- Turning housing and outer race of a robot gear's output bearing. Datum: its front face, z = 0; the body lies behind.
- 42 rollers, 4.5 x 4.4 mm, crossed alternately at 45 degrees on a 60.5 mm circle at z = -5. The inner race is one piece, 60 mm outside, so the rollers go in after the rings are nested.
- The way in is closed by a 6.49 mm plug with a 90 degree head, held by a 2 x 10 mm dowel on a 73 mm circle. The dowel must come out again.
- In front: an 80 mm clamped flange whose thin diaphragm, inside 64 mm, must flex freely. A 67 x 1 O-ring seals it. The front cover's skirt, 80 mm H7, reaches 2.5 mm over the ring's outside and centres it.
- Twelve M3 through-bolts on a 74 mm circle; between them four M3 screws reach 5.3 mm in.
- Rear: seal 59 x 68 x 5.
- 328 N m tilting at rest, up to 2 kN on a roller; greased; 3,000 a year.

Between the rollers and the bolts there is no room for a separate race, so housing and race are one ring. It is 100Cr6, turned from tube, with the raceway induction hardened and ground. The plug carries the raceway across its hole, so it is pinned in before the grinding, which leaves its flanks flush, and it stays with that ring.

The 90 degree groove has a relief only 0.7 mm wide at its apex, so each roller bears on 3.65 of its 4.4 mm. From the apex to the bolt holes 1.8 mm of steel remain.

A crossed roller measures about 5.9 mm over its chamfered corners and passes a radial hole of 6.5. The hole lies midway between two bolts, and its countersink takes the plug's head. The dowel's hole is 10.8 mm deep, which sinks the dowel below the face, where the clamped flange shuts it in. A 1.5 mm hole runs on to the rear for a punch.

Inside 65 mm the front face is set back 0.8 to free the diaphragm. The O-ring groove lies between that step and the bolts. The four threads are 6.5 mm deep.

The part in FreeCAD (millimetres):

```python
"""Outer ring. The housing and outer raceway. z = 0 is its front face; its four threads lie on X and Y."""

import math
import FreeCAD as App
import Part
from FreeCAD import Vector

BODY_D = 80
EDGE, LEAD = 0.3, 0.5  # broken edges and lead-in chamfers
CORNER = 0.4  # radius at shoulders
PLAY = 0.02  # of pilots, h7 in H7, off the shaft
BOLT_D = 3.5  # clearance for M3
FLANGE_PCD, FLANGE_BOLTS = 74, 12
SCREWS, SCREW_ANGLE = 4, 45
M3 = 3
M3_DRILL = 2.5
THREAD_DEPTH, DRILL_DEPTH = 6.5, 7.5
RING_W = 16
ROLLER_PCD = 60.5
ROLLER_D = 4.5
RACE_AT = 5  # behind the outer ring's front face
RACE_DEPTH = ROLLER_D / math.sqrt(2)  # roller circle to the apex of either 90 degree groove
RACE_RELIEF = 0.7  # grinding relief and grease channel at the apex; narrow, so that both flanks bear along nearly the whole roller
OUTER_BORE = 61
RELIEF_D, DIAPHRAGM_ROOM = 65, 0.8  # the front face is set back under the diaphragm
PLUG_D = 6.5
PLUG_ANGLE = 30
PLUG_SINK = 8.2
DOWEL_D = 2  # diameter, m6
PIN_PCD = 73
PIN_DEPTH, PUNCH_D = 10.8, 1.5  # a punch drives it out from behind
BIG_SEAL_D, BIG_SEAL_W = 68, 5  # rotary shaft seal 59 x 68 x 5, a special size, in an H8 seat
FRONT_ORING = 67
GROOVE_W, GROOVE_DEPTH = 1.5, 0.75
FRONT_GROOVE_D = FRONT_ORING + 0.8
FLANGE_BOLT_ANGLES = [360 * k / FLANGE_BOLTS for k in range(FLANGE_BOLTS)]


def polar(radius, angle):
    return radius * math.cos(math.radians(angle)), radius * math.sin(math.radians(angle))


def on_circle(diameter, angles, z=0):
    return [Vector(*polar(diameter / 2, a), z) for a in angles]


def half_section(corners):
    """A turned outline in XZ. A corner is (diameter, z), or (diameter, z, size): a chamfer, or a radius if negative.

    Sized corners are square."""
    points = [Vector(c[0] / 2, 0, c[1]) for c in corners]
    sizes = [c[2] if len(c) == 3 else 0 for c in corners]
    count = len(points)
    trims = []
    for i, (p, size) in enumerate(zip(points, sizes)):
        back = (points[i - 1] - p).normalize()
        ahead = (points[(i + 1) % count] - p).normalize()
        middle = p + (back + ahead) * (abs(size) * (1 - math.sqrt(0.5)))  # of the arc
        trims.append((p + back * abs(size), middle, p + ahead * abs(size)))
    edges = []
    for i, (start, middle, end) in enumerate(trims):
        if sizes[i] > 0:
            edges.append(Part.LineSegment(start, end).toShape())
        elif sizes[i] < 0:
            edges.append(Part.Arc(start, middle, end).toShape())
        edges.append(Part.LineSegment(end, trims[(i + 1) % count][0]).toShape())
    return Part.Face(Part.Wire(edges))


def turned(section):
    return section.revolve(Vector(0, 0, 0), Vector(0, 0, 1), 360)


def oring_groove(diameter, floor):
    """The section of a face groove for a 1 mm cord, squeezed by a quarter."""
    inner, outer, top = diameter - GROOVE_W, diameter + GROOVE_W, floor + GROOVE_DEPTH
    return half_section([(inner, floor), (outer, floor), (outer, top), (inner, top)])


def raceway(land_d, z):
    """The corners of a 90 degree groove, from its front edge to its rear edge, in a land of that diameter."""
    way = 1 if land_d > ROLLER_PCD else -1
    apex, half = ROLLER_PCD + way * 2 * RACE_DEPTH, RACE_DEPTH - abs(land_d - ROLLER_PCD) / 2
    front = [(land_d, half), (apex - way * RACE_RELIEF, RACE_RELIEF / 2), (apex, RACE_RELIEF / 2)]
    return [(d, z + h) for d, h in front] + [(d, z - h) for d, h in reversed(front)]


def tapped_hole():
    """A blind M3 thread from z = 0 down, with its drilled run-out."""
    point = M3_DRILL / 2 / math.tan(math.radians(70))
    return turned(half_section([(0, 0), (M3, 0), (M3, -THREAD_DEPTH), (M3_DRILL, -THREAD_DEPTH),
                                (M3_DRILL, -DRILL_DEPTH), (0, -DRILL_DEPTH - point)]))


def through_hole(diameter, position):
    return Part.makeCylinder(diameter / 2, RING_W + 2, position - Vector(0, 0, RING_W + 1))


seal_floor, thread = BIG_SEAL_W - RING_W, tapped_hole()
ring = turned(half_section([
    (BIG_SEAL_D, -RING_W, EDGE), (BODY_D - PLAY, -RING_W, LEAD), (BODY_D - PLAY, 0, LEAD),
    (RELIEF_D, 0), (RELIEF_D, -DIAPHRAGM_ROOM), (OUTER_BORE, -DIAPHRAGM_ROOM),
    *raceway(OUTER_BORE, -RACE_AT), (OUTER_BORE, seal_floor), (BIG_SEAL_D, seal_floor, -CORNER)]))
ring = ring.cut(turned(oring_groove(FRONT_GROOVE_D, -GROOVE_DEPTH)))

for p in on_circle(FLANGE_PCD, [a - SCREW_ANGLE for a in FLANGE_BOLT_ANGLES]):
    ring = ring.cut(through_hole(BOLT_D, p))
for p in on_circle(FLANGE_PCD, [360 * k / SCREWS for k in range(SCREWS)]):
    ring = ring.cut(thread.translated(p))

# loading hole for the rollers
mouth = Vector(*polar(BODY_D / 2, PLUG_ANGLE), -RACE_AT)
inward = Vector(*polar(-1, PLUG_ANGLE), 0)
ring = ring.cut(Part.makeCylinder(PLUG_D / 2, BODY_D / 2, mouth, inward))
ring = ring.cut(Part.makeCone(PLUG_SINK / 2, 0, PLUG_SINK / 2, mouth, inward))  # 90 degrees

pin = on_circle(PIN_PCD, [PLUG_ANGLE])[0]
ring = ring.cut(through_hole(PUNCH_D, pin))
ring = ring.cut(Part.makeCylinder(DOWEL_D / 2, PIN_DEPTH + 1, pin - Vector(0, 0, PIN_DEPTH)))

result = ring.removeSplitter()
Part.show(result)
```
